Two coils of different phases share each slot of a motor's stator. This part keeps them apart and closes the slot after winding.

- Core: 50 mm long. The slot's mouth is 3 mm wide; its inner lip lies at radius 41.5 mm and its floor at 54 mm. The slot is 10.9 mm wide at the lip.
- A liner takes up 0.28 mm on every slot wall.
- Between the coils a lane 2.6 mm wide is free, from lip to floor. At the lip the coils stay 0.86 mm clear of the liner.
- The coils reach 9.5 mm beyond the core at each end and must be parted there too.
- At least 3 mm along any surface from wire to iron at the mouth.
- It goes in endways, past finished coils, without scraping the enamel.
- 200 V class, warm, later soaked in varnish.
- 240,000 a year, twelve to a motor.

One T does both jobs: the web parts the coils and the foot shuts the mouth. At 240,000 a year it is moulded, in flame-retardant glass-filled PBT, which insulates and is stiff enough to be pushed in from one end.

The foot is 9 mm wide, the 3 mm mouth plus 3 mm under each lip, which gives the surface path asked for. It is 0.8 mm thick, to take little height from the copper. The web is 2.4 mm thick at the foot, so it slides in the 2.6 mm lane, and thins by 0.6° a side for the mould. Foot and web together are 11.8 mm high and end 0.1 mm short of the liner on the floor.

The length of 69 mm covers the core and both coil ends. The leading end of the web narrows to half its thickness and the foot's corners have a 4 mm radius, so that it finds its way between the wires. The foot needs a lead-in in height too: a front edge that was square over the full 0.8 mm would have only 0.06 mm to spare under the coils, so it could catch a low wire and scrape the enamel. The foot's leading 4 mm therefore slopes down to 0.4 mm on the coils' side, which leaves the front edge 0.46 mm to spare, and the foot's edges on that side are rounded to 0.2 mm. Once the part is in place the slope lies outside the core, where there is no mouth to shut.

CAD program (build123d, mm):

```python
"""Phase separator. A T that is driven into the lane between the coils, nose first: the web parts the two coils, and the foot shuts the mouth under the shoes.

Z = 0 is the foot's inner face, 41.81 mm from the motor's axis. Z points outwards, and the nose to +Y.
"""

import math
from build123d import *

SHEET = 0.5
SHEETS = 100
CORE_L = SHEET * SHEETS
SLOT_LIP = 41.5
SLOT_FLOOR = 54
SLOT_MOUTH = 3
FILM_T = 0.25
FILM_PLAY = 0.03
CREEPAGE = 3  # from wire to iron: the liner stands so far out of the core, and the separator laps it so far under the shoe
LINED = FILM_PLAY + FILM_T
SEPARATOR_AT, SEPARATOR_FOOT_T, SEPARATOR_T, SEPARATOR_NOSE = SLOT_LIP + LINED + FILM_PLAY, 0.8, 2.4, 4
NOSE_T, NOSE_BEND_R, FOOT_EDGE_R = 0.4, 10, 0.2  # the foot's thickness at its front edge, the bend where its slope begins, and the round on its edges towards the coils
SADDLE_R = 1.5
SADDLE_H, END_TURN = CREEPAGE + SADDLE_R, 5
COIL_L = CORE_L + 2 * (SADDLE_H + END_TURN)


def outline(points, plane=Plane.XY):
    """A closed figure through points; a third number rounds that corner."""
    if sum(a[0] * b[1] - b[0] * a[1] for a, b in zip(points, [*points[1:], points[0]])) < 0:
        points = points[::-1]
    with BuildSketch() as figure:
        Polygon(*[p[:2] for p in points], align=None)
        for radius in sorted({p[2] for p in points if len(p) == 3}):
            corners = [p[:2] for p in points if p[2:] == (radius,)]
            fillet([v for v in figure.vertices() if any(math.dist((v.X, v.Y), c) < 1e-4 for c in corners)], radius)
    return plane * figure.sketch.face()


side, end = SEPARATOR_T / 2, COIL_L / 2
with BuildPart() as separator:
    with BuildSketch():
        RectangleRounded(SLOT_MOUTH + 2 * CREEPAGE, COIL_L, SEPARATOR_NOSE)
    extrude(amount=2 * SEPARATOR_FOOT_T, taper=2)
    # The foot is cut down to its thickness, and slopes at the nose so that it passes under low wires
    above = [(-COIL_L, SEPARATOR_FOOT_T), (end - SEPARATOR_NOSE, SEPARATOR_FOOT_T, NOSE_BEND_R),
             (end + SEPARATOR_NOSE, 2 * NOSE_T - SEPARATOR_FOOT_T), (end + SEPARATOR_NOSE, COIL_L), (-COIL_L, COIL_L)]
    extrude(outline(above, Plane.YZ), COIL_L, both=True, mode=Mode.SUBTRACT)
    # The rim towards the coils, without the two lines across the foot where the bend begins and ends
    rim = [e for e in separator.edges() if e.bounding_box().min.Z > NOSE_T / 2 and e.bounding_box().size.X < 5]
    fillet(rim, FOOT_EDGE_R)
    web = [(side, 0.1 - end), (side, end - SEPARATOR_NOSE), (side / 2, end - 0.1)]
    extrude(outline([*web, *[(-x, y) for x, y in reversed(web)]]), SLOT_FLOOR - LINED - SEPARATOR_AT - 0.1, taper=0.6)

result = separator.part
```
